- Base of a fixed steel ladder, 4.3 m tall, on a concrete floor.
- Datum: the ladder's centre line at floor level.
- Two hollow stiles, each 70 mm wide and 40 mm deep with 3 mm walls, stand on it with centres 260 mm to either side.
- The ladder is held upright by stays to two columns behind, so the base needs no anchors.
- The columns' base plate begins 105 mm behind the datum.
- Weight to carry: ladder 100 kg, climber with tools 150 kg.
- Swept and mopped floor. One per machine, four machines a year.

Open tube ends would stand on the concrete on their thin walls, so the stiles need a sole. One bar under both also sets their spacing while the ladder is being welded.

It is S235 flat bar, 100 × 10 mm, sawn to 700 mm. The stiles take up 590 mm, so 55 mm is left outside each, and 30 mm in front and behind, for a weld all round. Half the width is 50 mm, which stays 55 mm clear of the base plate.

The load is 250 kg × 9.81 = 2.45 kN; over the whole bar that is 0.035 MPa on the floor. The stays hold the ladder, so the bar has no holes. It is painted with the ladder after welding.

The part in build123d (millimetres):

```python
"""Ladder foot."""

from build123d import *

LADDER_FOOT = (700, 100, 10)


def plate(size, *holes, edge_break=0):
    """A rectangular plate or flat bar on z = 0; holes are (diameter, spots)."""
    length, width, thick = size
    with BuildPart() as flat:
        with BuildSketch():
            Rectangle(length, width)
            for d, spots in holes:
                with Locations(*spots):
                    Circle(d / 2, mode=Mode.SUBTRACT)
        extrude(amount=thick)
        break_edges(flat, thick, edge_break, left=lambda edge: edge.geom_type == GeomType.CIRCLE)
    return flat.part


def break_edges(sheet, thick, size, left=lambda edge: False):
    """Chamfers both sides of each cut in a sheet, but for the edges that are left square; a size of 0 leaves it as cut."""
    if size:
        across = lambda edge: abs(edge.length - thick) < 0.01
        cuts = sheet.faces().filter_by(lambda face: any(across(edge) for edge in face.edges()))
        chamfer([edge for edge in cuts.edges() if not across(edge) and not left(edge)], size)


result = plate(LADDER_FOOT)
```
